- Fixed core of a hose reel's rotary joint: takes water from the reel's axle into a housing that turns with the hose.
- Datum: outer face of a 3 mm washer, 17 mm hole, lying on the axle's end; z outward.
- Axle: G3/8 female thread, 16.5 mm deep, made up with anaerobic sealant.
- Housing: 14 mm bore, 44 mm long, from z = 17 to 61. Its hose port is at z = 39, inside a relief from z = 30 to 48 that no seal may run in.
- Seals: two O-rings 11.3 x 1.5, each with a 1 mm back-up ring. Retainer: 14 mm shaft circlip.
- 21 L/min at 207 bar; turned by hand, often under pressure.
- Water and weather.
- 200 a year.

Putting one seal on each side of the port balances the housing: pressure pushes it neither way, so a circlip is enough to hold it. The grooves are centred 13.5 mm either side of z = 39, clear of the relief. They are 3 mm wide for ring and back-up, and 11.4 mm at the bottom, which squeezes the cord by 0.2 mm, 13 %. That is light, so the joint turns easily.

The stem is turned from 303 stainless bar, which keeps the 13.95 mm running surface from rusting. A hexagon of 22 across flats tightens it against the washer, and the 14 mm stud puts 11 mm into the axle. Neither the parallel thread nor the washer seals by itself; the sealant on the thread does.

Water runs up a blind 7 mm bore and out through a 5 mm cross hole, open both sides: 38 mm² in the bore, 39 in the two openings together. An 11 mm waist there lets it round to the port at any angle and leaves 2 mm of wall. The 7 mm bore is the price of that wall; water runs through it at 9 m/s.

The model, in CadQuery:

```python
"""Swivel stem."""

from math import cos, radians, sin
import cadquery as cq

G38 = (16.66, 1.337)  # diameter, pitch
SIDES = (-1, 1)
PLAY = 0.05
RING_W = 2
BACKUP_T = 1
SWIVEL_L = 44
SWIVEL_AT = 17
SWIVEL_BORE = 14
SWIVEL_AF = 22
SWIVEL_MID = SWIVEL_AT + SWIVEL_L / 2
SWIVEL_RING = 13
SWIVEL_GLAND = 2.6


def turned(*outline):
    """Revolves an outline of (diameter, z) about z."""
    return cq.Workplane("XZ").polyline([(d / 2, z) for d, z in outline]).close().revolve(360, (0, 0), (0, 1))


def groove(d, z, width):
    return cq.Workplane("XY", origin=(0, 0, z)).circle(d / 2 + 10).circle(d / 2).extrude(width)


def flats(af, z0, z1):
    """The waste round a hexagon, to be cut from a turned piece."""
    plane = cq.Workplane("XY", origin=(0, 0, z0))
    r = af / 2 / cos(radians(30))
    corners = [(r * cos(radians(a)), r * sin(radians(a))) for a in range(0, 360, 60)]
    hexagon = plane.polyline(corners).close().extrude(z1 - z0)
    return plane.circle(af).extrude(z1 - z0).cut(hexagon)


def male_stud(thread, length):
    """Outline of a threaded stud from its tip at z = -length up to the relief under its shoulder."""
    d, pitch = thread
    root = round(d - 1.5 * pitch, 1)
    return (root - 0.4, -length), (d, -length + (d - root + 0.4) / 2), (d, -3), (root, -3), (root, 0)


CLIP_Z = SWIVEL_AT + SWIVEL_L + 0.2

d, end = SWIVEL_BORE - PLAY, CLIP_Z + 4
stem = turned((7, -14), *male_stud(G38, 14), (21.5, 0), (25.2, 1), (25.2, SWIVEL_AT - 4), (21.5, SWIVEL_AT - 3), (21.5, SWIVEL_AT - 0.2), (d, SWIVEL_AT - 0.2), (d, end - 1), (d - 1, end),
              (0, end), (0, SWIVEL_MID + 3), (7, SWIVEL_MID + 3))
stem = stem.cut(flats(SWIVEL_AF, 0, SWIVEL_AT - 3))
for s in SIDES:
    stem = stem.cut(groove(SWIVEL_BORE - SWIVEL_GLAND, SWIVEL_MID + s * (SWIVEL_RING + BACKUP_T / 2) - (RING_W + BACKUP_T) / 2, RING_W + BACKUP_T))
stem = stem.cut(groove(11, SWIVEL_MID - 5, 10))
stem = stem.cut(groove(13.4, CLIP_Z, 1.3))  # DIN 471 circlip

water_port = cq.Workplane("YZ", origin=(SWIVEL_BORE / 2, 0, SWIVEL_MID)).circle(5 / 2).extrude(-(SWIVEL_BORE + 1))
result = stem.cut(water_port)
```
